Design the plate by which a take-out robot stands on an injection press. All of the robot's 330 kg passes through it.

Take the middle of the platen contact face as datum, x along the robot's beam and z up. The platen has six M16 threads at x = −150, 0 and 150, y = ±55. Two upright side plates, 10 mm thick, stand on your part with their inner faces at y = ±78, from x = −168 to 173. A cross web stands between them at x = 103 to 113. All three stand on your part's top face, which may lie up to 25 mm above the datum.

The robot hangs out toward +x. The worst tipping moment is 3.8 kN m with the carriage braking at the far end; with crosswise braking added, reckon 6 kN on the most loaded screw. The platen is flat and oily. Keep within 400 × 200 mm. We need 300 a year.

The screws pull at y = ±55 and the side plates hold at ±78, so the plate bends over a 23 mm lever. At the end screws I count a strip 50 mm wide, less the 19 mm hole. With 20 mm thickness the stress is 6,000 × 23 / (31 × 20² / 6) = 67 MPa, low for S235, and a stiff foot matters more here than strength.

The outline is 360 × 190 mm, which leaves a ledge of at least 7 mm all round outside the side plates. These 10 mm plates carry the whole robot and want a fillet with 5 mm legs; an outline of 350 × 180 mm would leave only 2 mm along both sides and at the +x end, which is too little for the weld. Six 19 mm holes give the M16 screws 3 mm of play for lining the robot up with the press.

The blank is laser-cut from S235, which welds readily to the pedestal. Welding pulls a plate out of flat, so the sole is milled and the holes are made only after the pedestal is welded and stress-relieved. The corners have a 2 mm radius.

CAD program (build123d, mm):

```python
"""Foot plate."""

from build123d import *

X, Y, Z = Vector(1, 0, 0), Vector(0, 1, 0), Vector(0, 0, 1)
FOOT_L, FOOT_W, FOOT_T, FOOT_HOLE, FOOT_HOLES = 360, 190, 20, 19, (150, 110)  # platen face: six holes 19 on 300 x 110; a ledge of 7 takes the side plates' weld


def both(half):
    return -half, half


def corners(u, v, r=0):
    return [(u[0], v[0], r), (u[1], v[0], r), (u[1], v[1], r), (u[0], v[1], r)]


def across(axis, at):
    """The sketch plane square to an axis. Its coordinates are (y, z), (x, z) or (x, y)."""
    return Plane.YZ.offset(at) if axis == X else Plane.XZ.offset(-at) if axis == Y else Plane.XY.offset(at)


def pad(axis, span, outline, mode=Mode.ADD):
    """Extrudes an outline of (u, v) or (u, v, radius) corners over a span of an axis."""
    with BuildSketch(across(axis, span[0])) as sketch:
        Polygon(*[c[:2] for c in outline], align=None)
        for u, v, radius in (c for c in outline if len(c) > 2 and c[2]):
            fillet(sketch.vertices().sort_by_distance((u, v, 0))[0], radius)
    extrude(sketch.sketch, amount=span[1] - span[0], dir=axis, mode=mode)


with BuildPart() as foot:
    pad(Z, (0, FOOT_T), corners(both(FOOT_L / 2), both(FOOT_W / 2), 2))
    with GridLocations(*FOOT_HOLES, 3, 2):
        Hole(FOOT_HOLE / 2)

result = foot.part
```
